A drone's rotor motor has a spinning bell that drives the propeller directly, and this shaft guides it in two ball bearings. Take the top face of the bell's hub as zero. The hub's 20.00 mm bore runs down 13 mm. Below it the bearings, 20 mm in bore, lie from −13 to −25 and from −49 to −61 mm, with a loose spacer between them. A washer 26 mm across is drawn up under the lower bearing by an M8 screw. The propeller's mount sits on the bell and has a 26 mm recess, 3.2 mm deep, that needs centring. Up to 440 N of lift pulls the bell upward and has to reach the bearings; drive torque does not pass through the shaft. Each gram flies. Output is 20,000 a year.

Lift pulls the bell up, so the shaft gets a head above the hub. The head is 26 mm across and 3 mm thick, and it also centres the propeller's mount. The pull then runs down the shaft to the M8 screw and its washer, which bear on the lower inner ring.

The shaft ends at −60.7 mm, 0.3 mm short of the bearing's face. The washer therefore clamps the rings and spacer, and not the shaft's end.

In the hub the diameter is 20.03 mm, a press fit. Below, it is 20.00 mm, so the bearings slide on with little force.

I turn it from 42CrMo4 bar as sold, at about 30 HRC, and grind both seats, which saves a hardening step and its distortion. A 15 mm bore, 38 mm deep from the head, takes out about 40 g. It ends well above the lower bearing and leaves a 2.5 mm wall.

A grinding wheel cannot cut a sharp corner between the upper seat and the head, and the radius that it leaves would hold the head off the hub. So the seat has a relief groove right under the head, 2 mm wide and 0.3 mm deep, which is turned before grinding. The wall there is 2.2 mm, and 10.5 mm of the press fit remains. The groove's own corners have a radius of 0.2 mm, which ends at 19.83 mm across and so stays clear of the hub's 20.00 mm bore.

CAD program (FreeCAD, mm):

```python
"""Motor shaft."""

import math
import FreeCAD as App
import Part
from FreeCAD import Vector


def tan(angle):
    return math.tan(math.radians(angle))


BEARING = (20, 42, 12)
BELL_H = 47
BELL_HUB = 34
SHAFT_HEAD, SHAFT_PRESS, SHAFT_L, SHAFT_THREAD, SHAFT_BORE = (26, 3), 20.03, 60.7, 16, (15, 38)
SHAFT_RELIEF = (2, 0.3, 0.2)  # width, depth and corner radius of the groove where the grinding wheel runs out


def shaft_profile():
    """From the tip to the head, whose underside is at 0."""
    r, press, hub = BEARING[0] / 2, SHAFT_PRESS / 2, BELL_HUB - BELL_H
    width, depth, corner = SHAFT_RELIEF
    root = press - depth
    head = SHAFT_HEAD[0] / 2 - 0.02
    inset = corner * (1 - math.sqrt(0.5))

    below = Part.makePolygon([
        Vector(root + corner, 0, 0),
        Vector(head, 0, 0),
        Vector(head, 0, SHAFT_HEAD[1]),
        Vector(0, 0, SHAFT_HEAD[1]),
        Vector(0, 0, -SHAFT_L),
        Vector(r - 0.5, 0, -SHAFT_L),
        Vector(r, 0, 0.5 - SHAFT_L),
        Vector(r, 0, hub),
        Vector(press, 0, hub + 0.5),
        Vector(press, 0, -width),
        Vector(root + corner, 0, -width),
    ])
    lower = Part.Arc(
        Vector(root + corner, 0, -width),
        Vector(root + inset, 0, -width + inset),
        Vector(root, 0, -width + corner),
    ).toShape()
    wall = Part.LineSegment(Vector(root, 0, -width + corner), Vector(root, 0, -corner)).toShape()
    upper = Part.Arc(
        Vector(root, 0, -corner),
        Vector(root + inset, 0, -inset),
        Vector(root + corner, 0, 0),
    ).toShape()
    return Part.Wire(below.Edges + [lower, wall, upper])


def make_motor_shaft():
    part = Part.Face(shaft_profile()).revolve(Vector(0, 0, 0), Vector(0, 0, 1), 360)
    tip = Vector(0, 0, -SHAFT_L)
    part = part.cut(Part.makeCylinder(6.8 / 2, SHAFT_L + SHAFT_HEAD[1], tip))
    part = part.cut(Part.makeCylinder(8 / 2, SHAFT_THREAD, tip))
    r, floor = SHAFT_BORE[0] / 2, SHAFT_HEAD[1] - SHAFT_BORE[1]
    part = part.cut(Part.makeCylinder(r, SHAFT_BORE[1], Vector(0, 0, floor)))
    part = part.cut(Part.makeCone(0, r, r * tan(20), Vector(0, 0, floor - r * tan(20))))
    return part.removeSplitter()


result = make_motor_shaft()
Part.show(result)
```
